- Closes the underside of an upholstered backrest, hiding bare wood and the raw edge of the cover.
- Datum: centre of the board's underside. The cover is folded under all round and leaves an opening of 226 × 732 mm with 14 mm corner radii.
- A row of staples, 4 mm outside the opening, holds the fold to the board. It is driven last, through whatever lies there.
- Four M6 bolts pass through it, 81.2 mm apart across and 670 mm along, into threaded inserts in 7.7 mm holes.
- Two steel rails are clamped against it by those bolts, so it must lie flat.
- Sweat and dust reach it. It carries no load of its own.
- 20,000 a year.

This is a flat closing sheet, so the choices are its cloth and its overlap. I use 1 mm vinyl-coated cloth, which keeps sweat off the wood and stays thin under the rails.

It is cut to 242 × 748 mm with 22 mm corners, which laps the folded cover by 8 mm all round. The staple line then runs down the middle of the lap, with 4 mm of cloth on each side of it. A narrower lap would put the staples near a cut edge, where they could tear out.

Four 7.7 mm holes match those of the inserts, so the bolts go in without catching the cloth or winding it up. The sheet has no hem, because a folded edge would double its thickness and lift the lap.

The part in FreeCAD (millimetres):

```python
"""Back lining. z = 0 is its outer face, toward the rails; the board's underside, the brief's datum, lies at z = 1."""

import FreeCAD as App
import Part
from FreeCAD import Vector

INCH = 25.4
RAIL = 0.875 * INCH
SLEEVE = 58
HINGE_PLAY = 0.5
RAIL_X = (SLEEVE + RAIL) / 2 + HINGE_PLAY
BACK = 776
PAD_WIDTH = 270
PAD_CORNER = 36
BACK_BOLTS = (2 * RAIL_X, 670)
TEE_HOLE = 7.7
VINYL, LAP, WRAP = 1, 8, 22  # WRAP is how far the folded cover reaches in from the pad's edge, LAP the lining's lap over it


def pad(length, inset, thickness):
    x, y = PAD_WIDTH - 2 * inset, length - 2 * inset
    box = Part.makeBox(x, y, thickness, Vector(-x / 2, -y / 2, 0))
    corners = [e for e in box.Edges if e.BoundBox.ZLength > thickness / 2]
    return box.makeFillet(PAD_CORNER - inset, corners)


length = BACK
pitch = BACK_BOLTS

holes = [
    Part.makeCylinder(TEE_HOLE / 2, VINYL + 2, Vector(x, y, -1))
    for x in (-pitch[0] / 2, pitch[0] / 2)
    for y in (-pitch[1] / 2, pitch[1] / 2)
]

result = pad(length, WRAP - LAP, VINYL).cut(holes)
Part.show(result)
```
